Pool cleaners get caught on ladders and steps. This guard turns freely on the cleaner's suction pipe, touches the obstacle first and rolls the head away.

- The pipe leans forward, 48 degrees above the floor. It is 36 mm in diameter for 40 mm above the face of a nut, then steps to 38 mm. Its open end is 132 mm above the nut.
- The pipe's axis crosses the nut's face 168 mm ahead of the cleaner's centre and 214 mm above the floor.
- The cleaner's base reaches 218 mm from its centre. The guard must meet an upright wall at least 50 mm sooner, however it is turned.
- It stays above the nut's face.
- It goes on over the pipe's open end, by hand and without tools, and stays on.
- It takes knocks in chlorinated water and sun.
- Quantity: 50,000 a year.

Knocks and a snap-on hub both ask for a tough, springy plastic, and HDPE is that. It is also lighter than water, so the guard floats up against the pipe's step and doesn't rub on the nut. Sunlight makes plain HDPE brittle, so the grade must be UV-stabilised.

I make a hoop 288 mm across on three spokes. Where it hangs lowest and furthest forward, it stands about 70 mm ahead of the base. A solid dish would do the same, but it would drag through the water. The spokes rise from the hub and curl down into the hoop, widening as they reach it, and a rib runs along each.

The hub is a C, 39 mm long, with a bore of 36.5 mm and a mouth about 26 mm wide. It springs open over the 38 mm end and closes below the step, which overlaps it by 0.75 mm a side. All of this leaves a two-plate mould that parts along the underside of the spokes, so no slides are needed.

The model, in build123d:

```python
"""Deflector, drawn with z up the pipe's axis. z = 0 is the hub's lower end, 1 mm above the nut's face when the guard has floated up."""

import functools
from build123d import *

light_draft = 0.6
play = 0.25  # a side, between the hub and the pipe that it turns on
pipe_r = 18
hub_h = 39
hub_t = 3.4
hub_mouth = 26
hub_bore_r = pipe_r + play  # at its top; the draft widens it below
hoop_r, hoop_z, hoop_h, hoop_t = 144, 14.5, 7.5, 3
spoke_count, spoke_w, first_spoke = 3, 10, 60
spoke_line, spoke_bends = [(20, 13), (56, 19.5), (124, 44.5), (140.5, 31)], (150, 18, 16)  # (radius, height)
spoke_flare = [(38, spoke_w / 2), (56, 9), (69, 17), (76, 30), (77.3, 44), (76.6, 60)]  # (distance out, half width), seen from 45 degrees above
spoke_rib = [(20, 8.5), (57, 15), (112, 36), (135, 37), (129, 41), (120, 41.8), (110, 40.3), (55, 24), (20, 18)]


def outline(points, plane=Plane.XZ, rounds=None):
    """A polygon on a plane; rounds gives the radius of single corners, by their number."""
    with BuildSketch(plane) as sketch:
        with BuildLine():
            Polyline(points, close=True)
        make_face()
        for corner, radius in (rounds or {}).items():
            fillet(sketch.vertices().sort_by_distance((*points[corner], 0))[0], radius)
    face = sketch.sketch.face()
    return face if face.normal_at().dot(plane.z_dir) > 0 else -face


def both_sides(corners):
    return corners + [(x, -y) for x, y in reversed(corners)]


@functools.cache
def spoke_middle():
    with BuildLine(Plane.XZ) as line:
        FilletPolyline([*spoke_line, (hoop_r - hoop_t / 2, hoop_z + hoop_t / 2)], radius=spoke_bends)
    return line.wire()


def spoke_profile():
    """The section of spoke, shield and hoop."""
    return Face(spoke_middle().offset_2d(hoop_t / 2))


hub_r, hoop_top = hub_bore_r + hub_t, hoop_z + hoop_h
with BuildPart() as blade:  # what stays of the dished section at each spoke: a strap that flares into the hoop
    with BuildSketch(Plane((0, 0, 0), x_dir=(1, 0, -1), z_dir=(1, 0, 1))):
        with BuildLine():
            flare = Spline(spoke_flare, tangents=((1, 0), (-0.1, 1)))
            Polyline((0, 0), (0, spoke_w / 2), flare @ 0)
            Polyline(flare @ 1, (76, 72), (110, 72), (110, 0))
            mirror(about=Plane.XZ)
        make_face()
    extrude(amount=160)
with BuildPart() as windows:
    revolve(outline([(0, 0), (hoop_r - 10, 0), (hoop_r - 10, hoop_top), (hoop_r + 5, hoop_top), (hoop_r + 5, 60), (0, 60)]), Axis.Z)
    with PolarLocations(0, spoke_count, first_spoke):
        add(blade.part, mode=Mode.SUBTRACT)
with BuildPart() as rib:
    extrude(outline(spoke_rib, rounds={1: spoke_bends[0], 7: spoke_bends[0]}), 1.1, both=True)
with BuildPart() as deflector:
    revolve(spoke_profile(), Axis.Z)
    add(windows.part, mode=Mode.SUBTRACT)
    with PolarLocations(0, spoke_count, first_spoke):
        add(rib.part)
    # the hub is a C that springs open over the spigot and clicks in under the pipe's step
    revolve(outline([(0, 0), (hub_r - 0.1, 0), (hub_r + 0.3, spoke_line[0][1]), (hub_r - 0.1, hub_h), (0, hub_h)]), Axis.Z)
    revolve(outline([(0, 0), (hub_bore_r + 0.9, 0), (hub_bore_r + 0.33, 1), (hub_bore_r, hub_h), (0, hub_h)]), Axis.Z, mode=Mode.SUBTRACT)
    gap = both_sides([(30, hub_mouth / 2 + 3), (0, hub_mouth / 2 - 3)])
    extrude(outline(gap, Plane.XY), hub_h, taper=light_draft, mode=Mode.SUBTRACT)

result = deflector.part
```
